- Job: the pair of fangs in a toy spider's mouth. The piece also holds the lamp that lights the eyes from below.
- Look: translucent, curving forward and down, plainly visible from the front.
- Datum: the top centre of a 3.8 mm screw boss inside the head, made for a 1.7 mm tapping screw.
- Mouth: 10.4 mm wide, from 1.4 mm below the datum to 3.8 above; the head's skin is about 6 mm ahead of the datum.
- Lamp: a 3 mm LED, 5.7 mm behind the datum, pointing up and fitted from below. The eyes' plate is 4.8 mm above the datum.
- Loads: a child's fingers, and 2 m falls onto a hard floor.
- 100,000 a year.

The fangs must look translucent and survive falls on thin tips. Polycarbonate does both; acrylic would look as good but chips. One moulding carries both fangs, so one screw places them.

A flat tab 1.4 mm thick runs back from the fangs over the boss. It has a 2 mm hole for the screw and, 5.7 mm behind it, a 3.1 mm hole that seats the LED. The hole is 0.1 mm wider than the lamp, so a drop of glue that doesn't craze polycarbonate holds it there.

Each fang is lofted through round sections, up to 5 mm wide but flattened to 4.3 mm high, so that the pair passes the mouth with clearance above and below. From there it tapers and drops about 4 mm to a tip 0.8 mm across. The sections keep their widest line along the middle of the curve, so the mould can part there without slides. By themselves, though, the fangs touch each other 5.5 mm ahead of the datum and are at most 0.2 mm apart for 2.5 mm on either side, so the steel between them would end in a knife edge that soon chips and lets flash through. A web 2.6 mm high therefore fills this gap along the middle of the curve, from the fangs' rear ends, 3 mm ahead of the datum and over the tab, to 10 mm ahead of the datum; the steel's edge is then about 0.6 mm wide. A web 2 mm high would leave it only about 0.3 mm, since the loft swells a little between its sections.

The part in build123d (millimetres):

```python
"""Fangs. The brief's datum is at (0, 46.5, 12.8); y points forward and z up."""

import math
from build123d import *

PLAY = 0.1  # of the LED in its seat
CLEAR = 2.0
FANG = [((2.5, 49.5, 14), 2.4), ((2.5, 52, 14), 2.5), ((2.6, 54.5, 13.8), 2.5), ((2.5, 57, 12.9), 2.1), ((2.3, 59, 11.6), 1.5), ((2.1, 60.6, 10.2), 0.9), ((2.1, 61.2, 9.7), 0.4)]
FANG_SCREW_Y, LAMP_Y, FANG_TAB = 46.5, 40.8, (12.8, 14.2)
# The web between the fangs, as y and z: it spares the mould a knife edge. Its sides end inside the fangs.
WEB = [(49.5, 12.7), (52, 12.7), (54.5, 12.5), (56.4, 11.9), (56.5, 13.2), (56.4, 14.5), (54.5, 15.1), (52, 15.3), (49.5, 15.3)]
WEB_HALF = 1.5


def polar(r, degrees):
    return r * math.cos(math.radians(degrees)), r * math.sin(math.radians(degrees))


def both_sides(half):
    """A closed outline from its right half."""
    return half + [(-x, y) for x, y in reversed(half) if abs(x) > 1e-6]


def outline(points, radius=0):
    with BuildSketch() as sketch:
        Polygon(*points, align=None)
        if radius:
            fillet(sketch.vertices(), radius)
    return sketch.sketch.face()


def prism(face, z0, z1, draft=0):
    """The face, drawn at z0, run up or down to z1; with draft it narrows toward z1."""
    solid = Solid.extrude(Pos(0, 0, z0) * face, (0, 0, z1 - z0))
    if draft:
        sides = [f for f in solid.faces() if f.bounding_box().size.Z > abs(z1 - z0) / 2]
        solid = solid.draft(sides, Plane((0, 0, z0), z_dir=(0, 0, z1 - z0)), draft)
    return solid


def peg(x, y, d, z0, z1, draft=0):
    """A round boss, pin or hole from z0 to z1, d across at z1 and wider by its draft at z0."""
    plane, high = Plane((x, y, z0), x_dir=(1, 0, 0), z_dir=(0, 0, z1 - z0)), abs(z1 - z0)
    return Solid.make_cone(d / 2 + high * math.tan(math.radians(draft)), d / 2, high, plane) if draft else Solid.make_cylinder(d / 2, high, plane)


def with_mirror(*solids):
    return [*solids, *(s.mirror(Plane.YZ) for s in solids)]


def feeler(rows):
    """A solid fang, lofted along y through round sections; the widest are a little flattened."""
    return Solid.make_loft([Wire([Edge.make_spline([Vector(centre) + Vector(r * s, 0, -min(r, 2.15) * c) for c, s in (polar(1, a) for a in range(0, 360, 45))],
                                                   periodic=True, parameters=list(range(9)))]) for centre, r in rows])


with BuildPart() as fangs:
    add(with_mirror(feeler(FANG)))
    add(Solid.extrude(Face(Wire.make_polygon([(-WEB_HALF, y, z) for y, z in WEB])), (2 * WEB_HALF, 0, 0)))
    add(prism(outline(both_sides([(3.2, LAMP_Y - 3.2), (4.2, FANG[0][0][1] + 0.8)]), 0.8), *FANG_TAB))
    add([peg(0, LAMP_Y, 3 + PLAY, *FANG_TAB), peg(0, FANG_SCREW_Y, CLEAR, *FANG_TAB)], mode=Mode.SUBTRACT)  # seat of a 3 mm LED, screw hole

result = fangs.part
```
